We need the body that locates turned or ground work on a machine's axis. Datum: the mouth of the machine's Morse 2 socket.

- Behind the datum: socket 17.780 mm across at the mouth, narrowing 1 in 20.020 on diameter. Our shank reaches 64 mm in, without tang, and its taper carries on 5 mm outside.
- A 10 mm bar strikes the inner end to eject it; burrs must not jam.
- In front: 60° centre holes with mouths of 2.12 to 13.2 mm. The work's face stays 15 mm or more from the datum, even after ten regrinds of 0.1 mm off the worn face. Our part ends within 35 mm of the datum.
- The outer end must show the axis by eye.

Loads are 1,600 N sideways and 2,000 N inwards, on holes with 6.7 mm mouths or larger. Greased work slides on it at 500 rpm, in coolant. Run-out between working face and shank: 0.01 mm at most. Make 10,000 a year.

Ten regrinds remove 1 mm, so a thin hardened case would wear through. I use 100Cr6 bearing steel, turned from bar, hardened right through, then ground.

The 60° point ends sharp, 30 mm from the datum. The largest hole's mouth sits 11.4 mm behind the tip and regrinding costs 2 mm, which leaves 16.6 mm of clearance. The 18.03 mm band simply continues the taper's outer end. With the load at the mouth of a 6.7 mm hole, bending at the datum is 1,600 N × 24.2 mm / 552 mm³ = 70 MPa, far below yield.

The last 3.5 mm of the shank drops to 14 mm diameter, so burrs from the bar stay clear of the socket. Its edge radius is 1.5 mm, and a 0.5 mm radius at the shoulder guards against quench cracks.

A 60° centre hole in the tail, with a 3.15 mm pilot, carries the piece while the taper is ground. The point is then finished with the taper as datum, to hold run-out.

The part in CadQuery (millimetres):

```python
"""Centre. One piece of through-hardened steel: tail face at z = 0, point towards +z."""

from math import radians, tan
import cadquery as cq

GAUGE_D = 17.78
TAPER = 1 / 20.02  # on the diameter
SHANK_L = 64  # tail face to gauge plane
TAPER_OUT = 5  # the taper goes on outside the socket, up to the parallel band
LENGTH = 94
POINT_ANGLE = 60
TAIL_D = 14
TAIL_L = 3.5
TAIL_EDGE_R = 1.5
SHOULDER_ANGLE = 45  # lead-in of the taper
SHOULDER_R = 0.5  # against quench cracks
PILOT_D = 3.15
PILOT_DEPTH = 7
MOUTH_D = 6.7
SINK_ANGLE = 60
DRILL_ANGLE = 118


def taper_d(z):
    """Diameter of the Morse taper at z from the tail face."""
    return GAUGE_D + (z - SHANK_L) * TAPER


def cone_l(d, angle):
    """Length over which a cone of this included angle widens by d."""
    return d / 2 / tan(radians(angle / 2))


SMALL_D = taper_d(TAIL_L)
SHOULDER_Z = TAIL_L - cone_l(SMALL_D - TAIL_D, 2 * SHOULDER_ANGLE)
BAND_Z = SHANK_L + TAPER_OUT
HEAD_D = taper_d(BAND_Z)
POINT_Z = LENGTH - cone_l(HEAD_D, POINT_ANGLE)
SINK_Z = cone_l(MOUTH_D - PILOT_D, SINK_ANGLE)

# tail, taper, band and point
centre = (
    cq.Workplane("XZ")
    .polyline(
        [
            (0, 0),
            (TAIL_D / 2, 0),
            (TAIL_D / 2, SHOULDER_Z),
            (SMALL_D / 2, TAIL_L),
            (HEAD_D / 2, BAND_Z),
            (HEAD_D / 2, POINT_Z),
            (0, LENGTH),
        ]
    )
    .close()
    .revolve(360, (0, 0, 0), (0, 1, 0))
    .edges(cq.selectors.NearestToPointSelector((0, 0, SHOULDER_Z)))
    .fillet(SHOULDER_R)
    .edges("<Z")
    .fillet(TAIL_EDGE_R)
)

# centre hole
centre_hole = (
    cq.Workplane("XZ")
    .polyline(
        [
            (0, 0),
            (MOUTH_D / 2, 0),
            (PILOT_D / 2, SINK_Z),
            (PILOT_D / 2, PILOT_DEPTH - cone_l(PILOT_D, DRILL_ANGLE)),
            (0, PILOT_DEPTH),
        ]
    )
    .close()
    .revolve(360, (0, 0, 0), (0, 1, 0))
)

result = centre.cut(centre_hole)
```
